This panel closes the underside of a hollow foam wing, the right one, from the boom to near the tip. Positions are given aft of the root's leading edge, then out from the aircraft's centre line. The rebate, 3.2 mm deep, starts at 206 mm out; its front edge passes (30, 215), (51, 380), (67, 500), (83, 540) and (106, 560), and its rear edge (181, 279), (155, 279) and (155, 560), where it stays ahead of the aileron. The 10 mm main spar lies 60 mm aft, its axis 12 mm above the root's flat underside, in a channel that is open below and ends at 330 mm out; at 3 g the outer wing pulls up to 15 N between foam and spar. A servo, 22.8 mm long and 32.3 mm over its ears, is reached from below between 367 and 402 mm out, with a cover of 60 × 47 mm centred at (94, 385). Yearly need: 4,000.

The skin must close the wing, keep the spar in its channel and let the servo out. Moulded bead foam does all three in one light piece and glues to the foam shell.

Lift pulls the shell up off the spar, whose channel opens downward. A tongue on the skin's inner face therefore fills the channel over the spar's last 20 mm and cradles it 1.2 mm deep. At that depth it bears on 6.6 × 20 mm, so at 15 N the foam sees 0.11 MPa. The tongue's flanks lean 3.5 degrees, so it enters the channel easily and leaves the mould.

The general thickness is 3.2 mm, flush with the wing. The servo's cover sits in a recess about 1.2 mm deep, and a pad inside keeps 3.2 mm of foam behind it. The window is about 27 × 35 mm, with a notch 33 mm wide for the ears. At least 5 mm of seat remains round it.

The model, in FreeCAD:

```python
"""Outer skin right.

x runs aft, with the root's leading edge at x = 305; y runs out to the right from the centre line; z points up, with the root's flat underside at z = 89.
The skin is drawn for the left wing, at negative y, and mirrored at the end.
"""

import math
import FreeCAD as App
import Part
from FreeCAD import Vector

SPAN = 1200
DRAFT = 1.5
SHUT_DRAFT = 3.5
FOAM_WALL = 3.3  # the pads reach this far beyond the covers' edges
EDGE = 3  # trailing edges
WING = [(62, 305, 505, 89, 27), (215, 326, 503, 89, 27), (380, 348, 501, 91.5, 24.5), (500, 365, 499, 94, 19.5),
        (540, 379, 498, 95, 15.5), (572, 418, 497, 97.5, 11), (592, 457, 496, 100.5, 6.5), (SPAN / 2, 480, 496, 102, 3.5)]
CLARK_Y = [(1, 0), (0.85, 0.34), (0.7, 0.62), (0.5, 0.9), (0.3, 1), (0.15, 0.91), (0.05, 0.675), (0.0125, 0.465), (0, 0.3),
           (0.0125, 0.165), (0.05, 0.08), (0.12, 0.025), (0.22, 0)]
ROOT, WING_Z = WING[0][0], WING[0][3]
SPAR_Z = 101
MAIN_SPAR = (365, 10, 330)
SKIN_T = 3.2
SKIN_FRONT = [(315, ROOT - 3), (335, 215), (356, 380), (372, 500), (388, 540), (411, 560)]  # x, y
SKIN_BACK = [(460, 560), (460, 279), (486, 279), (488, ROOT - 3)]  # x, y
SPAR_BED = (300, 374, MAIN_SPAR[2] - 20, MAIN_SPAR[2])  # foam from the nose round the main spar's end: x0, x1, y0, y1
SPAR_SEAT = 1.2  # a tongue on the outer skin cradles that end this deep
AILERON = App.Placement(Vector(465, -400, 97.6), App.Rotation(Vector(1, 0, 0), -1))
PUSHROD_L = 66
SERVO_DROP = 3.6
ROD_STEP = 5.6
SERVO_Y = ROD_STEP / 2  # the arm stands beside the pushrod
SERVO_L = 22.8
SERVO_W = 12.2
SERVO_EARS = 32.3
SERVO_AXIS = 6.1
SERVO_DOWN = 15.9
SERVO_ARM_Z = 14.25
BLISTER_L = 60
BLISTER_W = 47
BLISTER_Y = 15
BLISTER_SEAT = 4.5
BOOM_Y = 197
BOOM_Z = 86.5
GLUE_GAP = 0.1
SADDLE_X0 = 324
SADDLE_D = 17
FAIRING = [(SADDLE_X0, 14, 72.5), (430, 14, 72.5), (475, 13, 73.5), (503, 10.5, 76)]  # x, half width, keel


def oblong(u0, u1, v0, v1, z, radius=0):
    """A rectangular wire at that height, with rounded corners if there is a radius."""
    if not radius:
        return Part.makePolygon([Vector(u0, v0, z), Vector(u1, v0, z), Vector(u1, v1, z), Vector(u0, v1, z), Vector(u0, v0, z)])
    r = radius
    # centre and ends of each corner's arc, counterclockwise
    corners = [(u1 - r, v1 - r, 0), (u0 + r, v1 - r, 90), (u0 + r, v0 + r, 180), (u1 - r, v0 + r, 270)]
    arcs = []
    for u, v, start in corners:
        a, m, b = [Vector(u + r * math.cos(math.radians(start + turn)), v + r * math.sin(math.radians(start + turn)), z)
                   for turn in (0, 45, 90)]
        arcs.append((a, m, b))
    edges = []
    for i, (a, m, b) in enumerate(arcs):
        edges.append(Part.Arc(a, m, b).toShape())
        edges.append(Part.makeLine(b, arcs[(i + 1) % 4][0]))
    return Part.Wire(edges)


def prism(u0, u1, v0, v1, z, depth, draft=DRAFT, radius=0):
    """A drafted extrusion of a rectangle: the steel that forms a pocket."""
    d = depth * math.tan(math.radians(draft))
    top = oblong(u0 + d, u1 - d, v0 + d, v1 - d, z + depth, radius - d if radius else 0)
    return Part.makeLoft([oblong(u0, u1, v0, v1, z, radius), top], True, True)


def faired(rows, count):
    """Stations at even steps, on curves that pass through the given ones without overshoot."""
    steps = [math.hypot(b[0] - a[0], max(abs(v - u) for u, v in zip(a[1:], b[1:]))) for a, b in zip(rows, rows[1:])]
    rates = [[(v - u) / h for u, v in zip(a, b)] for a, b, h in zip(rows, rows[1:], steps)]
    slopes = [rates[0], *([2 * p * q / (p + q) if p * q > 0 else 0 for p, q in zip(a, b)] for a, b in zip(rates, rates[1:])), rates[-1]]
    out = []
    for i in range(count):
        s, k = i * sum(steps) / (count - 1), 0
        while k < len(steps) - 1 and s > steps[k]:
            s, k = s - steps[k], k + 1
        t, h = s / steps[k], steps[k]
        out.append([(1 + 2 * t) * (1 - t) ** 2 * a + t * (1 - t) ** 2 * h * p + t * t * (3 - 2 * t) * b + t * t * (t - 1) * h * q
                    for a, b, p, q in zip(rows[k], rows[k + 1], slopes[k], slopes[k + 1])])
    return out


def foil_spline(points, foil, slender):
    parameters = [0.0]
    for a, b in zip(foil, foil[1:]):
        parameters.append(parameters[-1] + math.hypot(b[0] - a[0], (b[1] - a[1]) * slender) ** 0.5)
    curve = Part.BSplineCurve()
    curve.interpolate(Points=points, Parameters=parameters)
    return curve.toShape()


def wing_section(y, nose, tail, z, thick):
    """A flat-bottomed Clark Y section."""
    front = CLARK_Y.index(min(CLARK_Y))
    points = [Vector(nose + (tail - nose) * u, -y, z + thick * v + EDGE * u * u * (k < front)) for k, (u, v) in enumerate(CLARK_Y)]
    corner = Vector(tail, -y, z)
    return Part.Wire([foil_spline(points, CLARK_Y, 0.11), Part.makeLine(points[-1], corner), Part.makeLine(corner, points[0])])


def servo_pockets():
    x, middle = -PUSHROD_L, -PUSHROD_L + SERVO_AXIS - SERVO_L / 2
    below, depth = -12, 12 + SERVO_W / 2 - SERVO_DROP
    ears = SERVO_Y + SERVO_ARM_Z
    return [prism(x - BLISTER_L / 2 - 0.4, x + BLISTER_L / 2 + 0.4, BLISTER_Y - BLISTER_W / 2 - 0.4, BLISTER_Y + BLISTER_W / 2 + 0.4,
                  below, 12 - BLISTER_SEAT, radius=10),
            prism(middle - SERVO_L / 2 - 0.5, middle + SERVO_L / 2 + 4, -2, ears + SERVO_DOWN + 0.5, below, depth),
            prism(middle - SERVO_EARS / 2 - 0.5, middle + SERVO_EARS / 2 + 0.5, ears - 3.2, ears + 0.7, below, depth)]


def wing_skin():
    return Part.makeLoft([wing_section(*row) for row in faired(WING, 36)], True, False, False, 8)


def wing_blank(wing):
    """The skin with the nose of the boom's pod."""
    radius = FAIRING[0][1]
    pod = Part.makeCylinder(radius, 34, Vector(SADDLE_X0, -BOOM_Y, BOOM_Z), Vector(1, 0, 0))
    pod = pod.common(Part.makeBox(36, 2 * radius + 2, 20, Vector(SADDLE_X0 - 1, -BOOM_Y - radius - 1, WING_Z)))
    return wing.fuse(pod).removeSplitter()


def under_wing(wing, outline, lift, inset):
    """All beneath the wing's underside, raised by lift, within that outline of x and y."""
    points = [Vector(x, -y, WING_Z - 2) for x, y in outline]
    face = Part.Face(Part.makePolygon(points + points[:1])).makeOffset2D(-inset, join=2)
    room = face.extrude(Vector(0, 0, 16))
    # the wing is run on past the root
    return room.cut(wing.translated(Vector(0, 4, lift)))


def skin_pad():
    """The skin is thicker behind the seat of the servo's cover."""
    x, length, width = -PUSHROD_L, BLISTER_L / 2 + FOAM_WALL, BLISTER_W / 2 + FOAM_WALL
    pad = prism(x - length, x + length, BLISTER_Y - width, BLISTER_Y + width, -BLISTER_SEAT - 0.5, SKIN_T + 0.5, radius=12)
    return pad.transformed(AILERON.toMatrix())


def spar_tongue():
    """It closes the channel in the main spar's bed, and bears under the spar against the wing's lift."""
    (x, d, _), (y0, y1), drop = MAIN_SPAR, SPAR_BED[2:], 9
    half = d / 2 + drop * math.tan(math.radians(SHUT_DRAFT))
    tongue = prism(x - half, x + half, -y1, -y0, SPAR_Z - drop, drop - d / 2 + SPAR_SEAT, SHUT_DRAFT)
    return tongue.cut(Part.makeCylinder((d + GLUE_GAP) / 2, y1 - y0, Vector(x, -y0, SPAR_Z), Vector(0, -1, 0)))


def lower_skin():
    """The wing's underside within its rebate, outside the boom."""
    wing = wing_skin()
    skin = under_wing(wing, [*SKIN_FRONT, *SKIN_BACK], SKIN_T, GLUE_GAP).common(wing_blank(wing))
    skin = skin.fuse([skin_pad(), spar_tongue()]).removeSplitter()
    # the boom's saddle and all inboard of it
    edge = BOOM_Y + SADDLE_D / 2 + 0.5
    return skin.cut(Part.makeBox(210, edge, 40, Vector(300, -edge, WING_Z - 4)))


def outer_skin_pockets():
    """The servo cover's seat, and the servo's window."""
    return [pocket.transformed(AILERON.toMatrix()) for pocket in servo_pockets()]


def make_outer_skin_left():
    return lower_skin().cut(outer_skin_pockets()).removeSplitter()


piece = make_outer_skin_left()

result = piece.mirror(Vector(0, 0, 0), Vector(0, 1, 0))
Part.show(result)
```
